Design the root holder for a soft air bellows on a therapy glove; 100,000 are needed a year. Distances run back from the shoulder of the bellows' 10 mm neck, whose axis is 14.5 mm above the cloth. Behind the shoulder come a groove 8.4 mm in diameter and 2.4 mm long, a bead of 10.4 x 2 mm, the 10 x 1.2 mm flange of an air nipple, its 8 mm barb, and a 6 mm tube, which is pushed on the barb once the bellows is in and leaves straight to the rear. The bellows, with its nipple already in, is pressed in from the thumb side and must come out again for repair. It pushes back with 19 N and pulls forward with 15 N. The cloth is 1.5 mm thick and has holes at 7 and 16 mm, over a 1.2 mm plate with 3.2 mm holes countersunk to 5 mm, 0.9 mm deep, from the skin side. The plate's posts stand in the cloth's holes and meet the holder when the cloth is pinched by 0.4 mm. The next digit's holder is centred 23 mm to the side and turned by 4 degrees; the cloth is limp, so that holder can be bent aside.

The neck's groove sets the front wall at 2.4 mm: the shoulder bears on its front, the bead on its back. The seat is 8.4 mm with a 7.8 mm throat toward the thumb, so the soft neck snaps in and can be pressed out again.

Bead and flange have to enter sideways too, so a window runs through both flanks. What remains is two end walls joined by a foot and a roof. The rear wall has a 7 mm hole, which steadies the 6 mm tube.

The sleeve is 23 mm long, so both studs stand well inside the foot. It is 19 mm wide, which leaves 3 to 4 mm to the next one. The 10.4 mm bead cannot pass there, so the next holder is bent aside on the limp cloth while the bellows goes in or out. Tipping pulls one stud with 19 × 14.5 / 9 = 31 N, or 4.4 MPa of direct tension at 3 mm diameter.

I mould it in ABS, which can be heat-staked into the plate. The tool opens along the finger; two slides meet in the window and a third forms the studs.

CAD program (build123d, mm):

```python
"""Base sleeve, drawn with its studs staked; make_sleeve(staked=False) gives it as moulded.

The origin is the middle of the sleeve on top of the cloth: +y runs to the fingertip, +x to the thumb side, +z away from the hand.
The shoulder of the bellows' neck lies at y = 11.5, so a point d behind it has y = 11.5 - d.
"""

import math
from functools import cache
from build123d import *

DRAFT = 0.6
FOOT_UP = (Align.CENTER, Align.CENTER, Align.MIN)
CLOTH = 1.5
AXIS_H = 14.5
NECK_SEAT = 8.4
NECK_THROAT = 7.8
ARCH_W = 19
SLEEVE_L = 23
SLEEVE_WALL = 2.4
WINDOW = (2.2, 20.3)
STUD_D, STUD_SPAN, STUD_HOLE, HEAD_D, HEAD_DEPTH, LEAD_IN = 3, 9, 3.2, 5, 0.9, 0.3
PINCH = 0.4
PLATE_T = 1.2
PLATE_UNDER = PINCH - CLOTH - PLATE_T
TUBE_D = 6
STUDS = (-STUD_SPAN / 2, STUD_SPAN / 2)


def stud_head():
    """A staked head, which fills its countersink."""
    with BuildPart() as head:
        with Locations((0, 0, PLATE_UNDER)):
            Cone(HEAD_D / 2, STUD_HOLE / 2, HEAD_DEPTH, align=FOOT_UP)
    return head.part


def studs(staked):
    """A foot's two studs. As moulded, each is longer by what its head takes."""
    r, neck = STUD_D / 2, PLATE_UNDER + HEAD_DEPTH
    end = neck if staked else neck - stud_head().volume / (math.pi * r ** 2)
    with BuildPart() as stud:
        with BuildSketch(Plane.XZ):
            Polygon((0, 0.5), (r + LEAD_IN - 0.1, 0.5), (r + LEAD_IN - 0.1, 0), (r + 0.02, 0.1 - LEAD_IN), (r - 0.02, end), (0, end), align=None)
        revolve(axis=Axis.Z)
        if staked:
            add(stud_head())
    return [Pos(x, 0) * stud.part for x in STUDS]


def keyhole(d, throat):
    """A seat on the bellows' axis that is open to the thumb side: a throat, and a flared mouth."""
    with BuildSketch(Plane.XZ) as section:
        with Locations((0, AXIS_H)):
            Circle(d / 2)
            waist, mouth = math.sqrt(d ** 2 - throat ** 2) / 2 + 0.5, ARCH_W / 2 + 1
            Polygon((0, -throat / 2), (waist, -throat / 2), (mouth, -d / 2 - 0.5), (mouth, d / 2 + 0.5), (waist, throat / 2), (0, throat / 2), align=None)
    return section.sketch


def arch(width):
    with BuildSketch(Plane.XZ) as section:
        with BuildLine():
            Polyline((-width / 2, AXIS_H), (-width / 2, 0), (width / 2, 0), (width / 2, AXIS_H))
            ThreePointArc((width / 2, AXIS_H), (0, AXIS_H + width / 2), (-width / 2, AXIS_H))
        make_face()
    return section.sketch


def sleeve_window():
    """One half of the window through a base sleeve, from the middle toward +x."""
    with BuildPart() as window:
        with BuildSketch(Plane.YZ):
            with Locations((0, sum(WINDOW) / 2)):
                RectangleRounded(SLEEVE_L - 2 * SLEEVE_WALL, WINDOW[1] - WINDOW[0], 1)
        extrude(amount=ARCH_W / 2 + 1, taper=-DRAFT)
    return window.part


@cache
def make_sleeve(staked=True):
    with BuildPart() as sleeve:
        extrude(arch(ARCH_W), SLEEVE_L / 2, both=True, taper=DRAFT)
        chamfer([e for f in sleeve.faces().filter_by(Axis.Y) for e in f.edges()], 0.4)
        add([sleeve_window(), Rot(Z=180) * sleeve_window()], mode=Mode.SUBTRACT)
        extrude(keyhole(NECK_SEAT, NECK_THROAT), SLEEVE_L / 2, dir=(0, 1, 0), mode=Mode.SUBTRACT)
        with Locations(Pos(0, -SLEEVE_L / 2, AXIS_H) * Rot(X=-90)):  # the finger tube's hole
            Cylinder(TUBE_D / 2 + 0.5, SLEEVE_L / 2, align=FOOT_UP, mode=Mode.SUBTRACT)
            Cone(TUBE_D / 2 + 1, TUBE_D / 2 + 0.5, 0.5, align=FOOT_UP, mode=Mode.SUBTRACT)
        add([Rot(Z=90) * stud for stud in studs(staked)])
    return sleeve.part


result = make_sleeve()
```
